The outer loops of a transformer core are rings of brittle amorphous ribbon. Each is opened, laced through a finished coil and closed again by overlapping the ribbons' ends. This part then goes round the ring, draws the overlap shut and keeps it so.

- Ring: 410.2 mm wide and 804.2 mm high outside, with 113 mm corner radii, and 144 mm deep. Its lower side bulges by 12 mm over the middle 110 mm and runs out over 170 mm, with bends of about 25 mm radius.
- Fitted by hand, with the coil already in place.
- One of the ring's legs shares the coil's bore with legs of other rings, so at most 3 mm may be added outside the ribbon.
- The ring weighs 180 kg. Should the overlap slip in a snatch lift of twice the weight, this part holds 3.6 kN, shared by the two legs.
- It lies in the core's alternating field at 1.3 T, 50 Hz, and may add 3 W of loss.
- 600 a year are fitted.

The ribbon can't hold itself shut, and whatever closes it becomes part of the magnetic circuit. Grain-oriented silicon steel suits both needs: it is tough enough to be pulled round the ring, and the flux runs along the strip, the way its grain is meant to carry it.

The band is 0.9 mm thick, made up of three turns of 0.3 mm sheet. Until they are bonded the turns slide on each other, so they bend with a ninth of the stiffness of one 0.9 mm strip. That matters when the band is laid by hand round the bulge's 25 mm bends, beside a finished coil.

It covers the ring's full depth of 144 mm, so the outermost ribbon is covered right to its edges. Each leg of the band has 144 x 0.9 = 130 mm² of steel, and 3.6 kN on two legs gives 14 MPa.

The band weighs about 2.2 kg. At 0.7 W/kg it adds 1.6 W to the idle loss. It takes 0.9 mm of the 3 mm allowed in the bore.

CAD program (CadQuery, mm):

```python
"""Narrow core band."""

import cadquery as cq

RIBBON = 142
EDGE_COAT = 1
BUILD = 108
WINDOW_R = 6
LOOP_W = RIBBON + 2 * EDGE_COAT  # as finished
BAND_T = 0.9
LAP_SWELL = 12
LAP_L = 170
LAP_FLAT = 110
LAP_R = 25
WINDOW_H = 590
NARROW_WINDOW = 196


def round_window(window, distance):
    """A block as deep as a loop, with the outline of the turn that lies at this distance from the loop's window."""
    return (
        cq.Workplane("XY")
        .box(window + 2 * distance, WINDOW_H + 2 * distance, LOOP_W)
        .edges("|Z")
        .fillet(WINDOW_R + distance)
    )


def over_lap(window):
    """A loop's outside: it swells under the lower yoke, where the ribbons' ends overlap."""
    yoke = -WINDOW_H / 2 - BUILD
    lap = (
        cq.Workplane("XY")
        .polyline([(-LAP_L / 2, yoke), (-LAP_FLAT / 2, yoke - LAP_SWELL), (LAP_FLAT / 2, yoke - LAP_SWELL), (LAP_L / 2, yoke)])
        .close()
        .extrude(LOOP_W / 2, both=True)
    )
    return (
        round_window(window, BUILD)
        .union(lap)
        .edges("|Z")
        .edges(cq.selectors.BoxSelector((-LAP_L / 2 - 1, yoke - LAP_SWELL - 1, -1), (LAP_L / 2 + 1, yoke + 1, 1)))
        .fillet(LAP_R)
    )


window = NARROW_WINDOW

result = over_lap(window).faces("|Z").shell(-BAND_T)
```
